Each wheel column of our field robot stands on four hollow corner posts, and each post needs an end that can be bolted down. The column is a welded frame, but it has to sit flat on a stiff steel plate.

Measure from the plate's top face. The post is a 31.75 mm square tube with a 3 mm wall, and is cut to suit whatever height you choose, up to 45 mm. An M12 screw comes up through the plate on the post's centre line and reaches 14.8 mm above the face. Worst pull on one foot is 11 kN, with the wheel steered sideways at full thrust. It lives outdoors and is painted with the column. Quantity: 240 a year.

A screw can't hold in a 3 mm tube wall, so the foot is solid: 31.75 mm square S235 bar, the same size as the post, so the weld runs round flush faces. It is sawn 28 mm long and tapped M12 right through.

The screw uses 14.8 mm of thread, about 1.2 diameters. At 11 kN the M12's 84 mm² stress area sees 130 MPa. The other 13 mm of length keeps the weld's heat and shrinkage away from the thread in use.

The same thread solves the flatness. While the column is welded, all four feet are bolted to a flat jig, so they stay in one plane and the tall frame needs no machining. A through thread is also easy to tap and to clear of paint.

The part in CadQuery (millimetres):

```python
"""Post foot."""

import cadquery as cq

T32 = 31.75
POST_FOOT_H = 28

result = (
    cq.Workplane("XY")
    .rect(T32, T32)
    .circle(12 / 2)
    .extrude(POST_FOOT_H)
)
```
